Air ports on a new cylinder have to stay clean until the hose is fitted. The cap goes in by hand at the end of assembly, and the installer pulls it out without a tool.

- Port: G1/8 thread, 8.8 mm core and 9.73 mm outside, chamfered to 11 mm at the mouth, with 10 mm of thread.
- The port opens in a flat top face. From its centre, the neighbouring body begins 7.5 mm to one side and stands 0.5 mm higher.
- Free surface to the right: 27 mm from the port's centre.
- It must hold through transport and handling, with no air pressure.
- It must not damage the thread or leave chips.
- 3,000 a year, two on each cylinder.

Soft LDPE can be squeezed into a thread without marking it, and moulding makes plug, lid and pull tab in one shot.

The plug is 5 mm long and 8.8 mm at its root, so it just enters the thread's core. Four ribs, 0.8 mm wide, stand out to 9.7 mm and are crushed into the thread; they do the holding. The plug is hollow, with walls of about 0.9 mm, so that it yields and cools evenly. The lid is 0.9 mm thick at its rim and 1.3 mm where it meets the plug.

A collar 0.7 mm high surrounds the chamfered mouth and keeps dust out. It also lifts the 16 mm lid over the neighbouring body's 0.5 mm step. The tab reaches 23.5 mm from the centre and rises at 6°, which leaves 2.3 mm under the end of its grip bar: enough for a fingernail to lift the soft tab until the fingers can hold it. Two straps carry the bar. One degree of draft frees plug and hollow from the mould.

The part in CadQuery (millimetres):

```python
"""Port cap. The collar rests at z = 0 on the flat face round the port; the plug points down, to -z."""

from math import radians, tan
import cadquery as cq

EDGE = 0.5
LEAD = 0.4
BREAK = 0.2
PORT_CORE = 8.8
CAP_D, CAP_T, CAP_DOME, CAP_HOLLOW_D = 16, 0.9, 0.4, 7
CAP_COLLAR_D, CAP_COLLAR_BORE, CAP_COLLAR = 12.8, 11.2, 0.7  # dust lip round the port's mouth
CAP_PLUG_L, CAP_DRAFT, CAP_ROOT_R = 5, 1, 0.3
CAP_RIBS, CAP_RIB_D, CAP_RIB_W = 4, 9.7, 0.8  # ribs that are crushed into the G1/8 thread
TAB_L, TAB_ROOT_W, TAB_END_W, STRAP_W, TAB_RISE = 23.5, 12, 9, 2, 6
GRIP_L, GRIP_W, GRIP_T = 3.4, 10.5, 1.4


def section(*corners):
    """Half section of a round piece, from (diameter, z) corners."""
    points = [(d / 2, z) for d, z in corners]
    return cq.Sketch().polygon([*points, points[0]])


def tab_height(x):
    """Underside of the cap's rim and of its rising pull tab."""
    return CAP_COLLAR + max(x - CAP_D / 2, 0) * tan(radians(TAB_RISE))


def tab_layer(thickness):
    """Layer that follows the pull tab, wider than the cap."""
    stations = (0, CAP_D / 2, TAB_L)
    points = [(x, tab_height(x)) for x in stations] + [(x, tab_height(x) + thickness) for x in reversed(stations)]
    return cq.Workplane("XZ").polyline(points).close().extrude(CAP_D, both=True)


rim, taper = CAP_COLLAR + CAP_T, 2 * tan(radians(CAP_DRAFT))
top, floor, bar = rim + CAP_DOME, CAP_T - CAP_PLUG_L, TAB_L - GRIP_L

root, end = TAB_ROOT_W / 2 - STRAP_W, TAB_END_W / 2 - STRAP_W
straps = (
    cq.Workplane("XY")
    .polyline([(CAP_HOLLOW_D / 2 + 1, -TAB_ROOT_W / 2), (CAP_D / 2, -TAB_ROOT_W / 2), (bar, -TAB_END_W / 2), (bar + 1, -TAB_END_W / 2),
               (bar + 1, TAB_END_W / 2), (bar, TAB_END_W / 2), (CAP_D / 2, TAB_ROOT_W / 2), (CAP_HOLLOW_D / 2 + 1, TAB_ROOT_W / 2)])
    .close()
    .polyline([(CAP_D / 2 + BREAK, -root), (bar, -end), (bar, end), (CAP_D / 2 + BREAK, root)])
    .close()
    .extrude(CAP_D)
    .intersect(tab_layer(CAP_T))
)

grip = (
    cq.Workplane("XY")
    .center(TAB_L - GRIP_L / 2, 0)
    .rect(GRIP_L, GRIP_W)
    .extrude(CAP_D)
    .edges("|Z")
    .fillet(EDGE)
    .intersect(tab_layer(GRIP_T))
)

rib = (
    cq.Workplane("XZ")
    .placeSketch(section((CAP_HOLLOW_D, floor), (PORT_CORE - 2 * LEAD, floor), (CAP_RIB_D, -CAP_PLUG_L / 2),
                         (CAP_RIB_D, CAP_COLLAR), (CAP_HOLLOW_D, CAP_COLLAR)))
    .extrude(CAP_RIB_W / 2, both=True)
)

hollow_foot, plug_root = (CAP_HOLLOW_D - taper * (top - floor), floor), (PORT_CORE, CAP_COLLAR)
lip_roots = [(CAP_COLLAR_BORE, CAP_COLLAR), (CAP_COLLAR_D, CAP_COLLAR)]
half = section((0, -CAP_PLUG_L), (PORT_CORE - taper * (CAP_PLUG_L + CAP_COLLAR), -CAP_PLUG_L), plug_root, lip_roots[0], (CAP_COLLAR_BORE, 0), (CAP_COLLAR_D, 0),
               lip_roots[1], (CAP_D, CAP_COLLAR), (CAP_D, rim), (PORT_CORE, top), (CAP_HOLLOW_D, top), hollow_foot, (0, floor))
for d, z in (hollow_foot, plug_root, *lip_roots):
    half = half.reset().vertices(cq.selectors.NearestToPointSelector((d / 2, z, 0))).fillet(CAP_ROOT_R)
half = half.reset()

cap = cq.Workplane("XZ").placeSketch(half).revolve(360, (0, 0, 0), (0, 1, 0))
for i in range(CAP_RIBS):
    cap = cap.union(rib.rotate((0, 0, 0), (0, 0, 1), 45 + i * 360 / CAP_RIBS))
cap = cap.union(straps).union(grip)

result = cap
```
